- One pin for two joints at the root of a motor-driven thumb. Both lie across a bracket 10.6 mm wide with a middle slot of 5.3 mm.
- Joint A: the pin is fixed in the bracket's two 2.00 mm holes. A steel link, 2 mm thick with a 2.1 mm eye, turns on it and pulls with about 190 N.
- Joint B: the pin is fixed in a brass clevis, 4.2 mm wide with a 2.00 mm hole. It turns in the bracket's two 2.1 mm holes and carries 425 N. The drive's nut, at the clevis's other end, keeps the clevis within about 0.2 mm of the slot's middle.
- Neither end may stand out of the bracket's sides.
- Slow swinging, little grease, some sweat.
- Needed: 1,000 a year.

Bending settles the material. At joint B the 425 N enter over 4.2 mm, and the cheeks carry the pin about 7.65 mm apart. That gives roughly 590 N mm, or 730 MPa in a 2 mm pin. Soft stainless would bend, so the pin is 420, turned, hardened to 50 HRC and ground.

One diameter serves both joints. At 2.02 mm it is a press fit in the 2.00 mm holes and runs with 0.08 mm of play in the 2.1 mm ones. No head or groove is needed, because the press holds it.

The length is 10 mm, so each end lies 0.3 mm inside the bracket's flanks. At joint B the pin shifts with the clevis, by about 0.2 mm, and still stays about 0.1 mm inside. A taper 0.4 mm long on one end starts it in the hole.

The part in CadQuery (millimetres):

```python
"""Anchor pin."""

import cadquery as cq

DOWEL_D = 2
DOWEL_PRESS = 2.02
LINK_PIN_L = 10


def turned(*corners):
    """Revolves a half section (radius, z) about z."""
    return cq.Workplane("XZ").polyline(corners).close().revolve(360, (0, 0), (0, 1))


def ground_pin_section(length):
    return [(0, 0), (DOWEL_D / 2 - 0.2, 0), (DOWEL_PRESS / 2, 0.4), (DOWEL_PRESS / 2, length), (0, length)]


length = LINK_PIN_L

result = turned(*ground_pin_section(length))
```
